Datum: the drone's centreline; y rearward; z 0 is the face the packs slide on.
- Guides, holds down and connects two 1.3 kg battery packs on a drone's deck.
- Packs: 85 × 215 mm, at x ±46.5, docked from y −129 to 86. They slide in rearward. Each has a T groove underneath, 24.6 mm wide at the mouth, 34.6 mm above, 10.3 mm high. Its 5.7 mm lips exist only in the last 40 mm at each end.
- Connectors: 21 × 10 mm bodies at z 30, needing 0.7 mm of float; fixings 15.5 mm to each side. A 40 × 20 × 3 mm sponge round each seals it to its pack.
- Each pack's M4 lock screw enters from the front at z 4.5, through a plate on the pack that bears on the rail's nose at y −142.3.
- Frame: M4 posts at x ±46.5, y −118 and 68.
- Deck collars for the leads: 47 × 25 mm, at x ±46.5, y 105.
- Rear rain hood: 178 mm wide, 68 mm high, back to y 136, 2 mm walls; threads at x ±76, z 30 and x 0, z 55.
- Load: 62 N from both packs. Outdoors.
- 50 a year.

Rails, connector wall and floor must line up with each other, so I print them as one piece in PA12. The T rails and their tapers would need slides in a mould, which 50 a year can't repay.

Each rail has heads only at its two ends, 40 mm long. A pack drawn out by that length lifts straight off. The entries taper over 12 mm, so a gloved hand finds them, and the rail runs 0.3 mm clear of the groove. Between the heads the rail is narrow and hollow, with 2 mm walls, which saves weight. It stays solid at the frame screws.

The rear wall is 3.5 mm thick and stands 1 mm behind the packs. Pads of 6 mm surround the connectors, with openings large enough for the 0.7 mm of float.

A pocket in each rail's nose keeps an M4 steel nut for the lock screw from turning, since a thread in nylon would wear. The pocket is open at the top, so the nut is glued in; loose, it could fall out while the pack is off. The 2 mm floor is open in the middle and round the lead collars.

The model, in CadQuery:

```python
"""Battery tray. z = 0 is the face that the packs slide on."""

import math

import cadquery as cq

CLEAR = {2: 2.4, 3: 3.4, 4: 4.5}             # clearance holes
SINK_D = 6.9                                 # countersink for ISO 10642 M3
LEAD_WAY = (44, 22, 6)
LEAD_WAY_Y = 105
COAMING_T = 1.5
PACK_W = 85
PACK_L = 215
PACK_X = 46.5
PACK_FRONT = -129
PACK_Y = PACK_FRONT + PACK_L / 2
TRAY_T = 2
RAIL = (12, 17, 10)
RAIL_UNDER, RAIL_GRIP, LEAD_IN = 6, 40, (3, 12)              # the head holds only a pack's ends, and all entries taper
CONTACT_Z, CONTACT_SCREW, CONTACT_WALL = 30, 15.5, 3.5       # XT90 panel connectors
CONTACT_BODY, DOCK_WALL, DOCK_GAP = (21, 10), 6, 1
FLOAT = 0.7
DOCK_SEAL, DOCK_RECESS = (40, 20), 1                         # sponge that centres each and seals it to its pack
LUG_OUT = 12
STRAP_GRIP = 1.3
FITTING_Y = -PACK_L / 2 - LUG_OUT - STRAP_GRIP
LOCK_Z = 4.5
LOCK_L = 14
LOCK_NUT, LOCK_NUT_IN = (7, 3.2), 7                          # ISO 4032 M4, in a pocket of the rail
TRAY_HALF = PACK_X + PACK_W / 2
TRAY_SCREWS = [(x, y) for y in (-118, 68) for x in (-PACK_X, PACK_X)]
BULKHEAD_Y = PACK_FRONT + PACK_L + DOCK_GAP
HOOD_END = 136
HOOD_H = 68
HOOD_SCREWS = [(-76, 30), (0, 55), (76, 30)]
HOOD_WALL = 2
HOOD_PLAY = 0.3


def block(w, l, z0, z1, at=((0, 0),)):
    return cq.Workplane("XY", origin=(0, 0, z0)).pushPoints(at).rect(w, l).extrude(z1 - z0)


def plate(w, l, corner, at):
    """Rounded rectangles, as thick as the tray."""
    return block(w, l, -TRAY_T, 0, at).edges("|Z").fillet(corner)


def tapered(sections, x=0):
    """A bar along y through rectangles of (y, half width, bottom, top)."""
    wires = [
        cq.Wire.makePolygon(
            [cq.Vector(x - half, y, z0), cq.Vector(x + half, y, z0),
             cq.Vector(x + half, y, z1), cq.Vector(x - half, y, z1)],
            close=True,
        )
        for y, half, z0, z1 in sections
    ]
    return cq.Workplane(obj=cq.Solid.makeLoft(wires, True))


def lead_ways(more):
    w, l, corner = LEAD_WAY
    return plate(w + 2 * more, l + 2 * more, corner + more, [(-PACK_X, LEAD_WAY_Y), (PACK_X, LEAD_WAY_Y)])


def rail(x):
    """The stem is full width only under the two heads; stem and heads taper toward the front."""
    (stem, head, top), (ease, run), nose = RAIL, LEAD_IN, PACK_Y + FITTING_Y
    front, rear = PACK_FRONT + RAIL_GRIP, BULKHEAD_Y - RAIL_GRIP
    body = tapered([(nose, stem - ease, 0, top - ease / 2), (nose + run, stem, 0, top), (front, stem, 0, top), (front + run, stem - ease, 0, top),
                    (rear - run, stem - ease, 0, top), (rear, stem, 0, top), (BULKHEAD_Y, stem, 0, top)], x)
    for y in (PACK_FRONT, rear):
        body = body.union(
            tapered([(y, stem, RAIL_UNDER + ease / 2, top), (y + run, head, RAIL_UNDER, top), (y + RAIL_GRIP, head, RAIL_UNDER, top)], x)
        )
    return body


SIDES = [(-PACK_X, 0), (PACK_X, 0)]
CONTACT_SCREWS = [(x + dx, 0) for x, _ in SIDES for dx in (-CONTACT_SCREW, CONTACT_SCREW)]

nose, lap = PACK_Y + FITTING_Y, HOOD_WALL + HOOD_PLAY

# floor, with its front edge eased, and bulkhead
tray = (
    plate(2 * TRAY_HALF, HOOD_END - PACK_FRONT, 2, [(0, (PACK_FRONT + HOOD_END) / 2)])
    .cut(plate(40, PACK_L - 30, 8, [(0, PACK_Y)]))
    .cut(lead_ways(COAMING_T + 0.8))
)
front_edge = (
    cq.Workplane("YZ")
    .polyline([(PACK_FRONT, -1), (PACK_FRONT + 4, 0), (PACK_FRONT, 0)])
    .close()
    .extrude(TRAY_HALF, both=True)
)
tray = tray.cut(front_edge).union(
    block(2 * (TRAY_HALF - lap), CONTACT_WALL, 0, HOOD_H - lap, [(0, BULKHEAD_Y + CONTACT_WALL / 2)])
)

# rails, hollow from below, with a nut pocket open at the top
nut_half = LOCK_NUT[0] / 2 + 0.15
nut_corner = nut_half / math.cos(math.radians(30))
for x in (-PACK_X, PACK_X):
    tray = tray.union(block(2 * RAIL[0], 20, -TRAY_T, 0, [(x, nose + 10)])).union(rail(x))
    tray = tray.cut(
        block(2 * (RAIL[0] - LEAD_IN[0]) - 4, 168, -TRAY_T, RAIL[2] - 2, [(x, (TRAY_SCREWS[0][1] + TRAY_SCREWS[2][1]) / 2)])
    )
    nut_pocket = (
        cq.Workplane("XZ", origin=(x, nose + LOCK_NUT_IN, LOCK_Z))
        .polyline([(-nut_half, RAIL[2]), (-nut_half, -nut_corner / 2), (0, -nut_corner),
                   (nut_half, -nut_corner / 2), (nut_half, RAIL[2])])
        .close()
        .extrude(-(LOCK_NUT[1] + 0.3))
    )
    tray = tray.cut(nut_pocket)

# lock screws
tray = (
    tray.copyWorkplane(cq.Workplane("XZ", origin=(0, nose, LOCK_Z)))
    .pushPoints(SIDES)
    .hole(4.8, LOCK_L)
)

# docks for the connectors
body_w, body_h = (size + 2 * FLOAT + 0.2 for size in CONTACT_BODY)
seal_w, seal_h = (size + 0.4 for size in DOCK_SEAL)
tray = (
    tray.copyWorkplane(cq.Workplane("XZ", origin=(0, BULKHEAD_Y, CONTACT_Z)))
    .pushPoints(SIDES)
    .rect(44, 18)
    .extrude(-DOCK_WALL)
    .pushPoints(SIDES)
    .rect(body_w, body_h)
    .cutBlind(-DOCK_WALL)
    .pushPoints(SIDES)
    .rect(seal_w, seal_h)
    .cutBlind(-DOCK_RECESS)
    .pushPoints(CONTACT_SCREWS)
    .hole(4, DOCK_WALL)
)

# tray screws, with their heads sunk in the rails
tray = (
    tray.copyWorkplane(cq.Workplane("XY", origin=(0, 0, RAIL[2])))
    .pushPoints(TRAY_SCREWS)
    .cboreHole(5, 9, RAIL[2] - 1)
)

# holes for M3 countersunk hood screws
tray = (
    tray.copyWorkplane(cq.Workplane("XZ", origin=(0, BULKHEAD_Y, 0)))
    .pushPoints(HOOD_SCREWS)
    .cskHole(CLEAR[3], SINK_D, 90, CONTACT_WALL)
)

result = tray
```
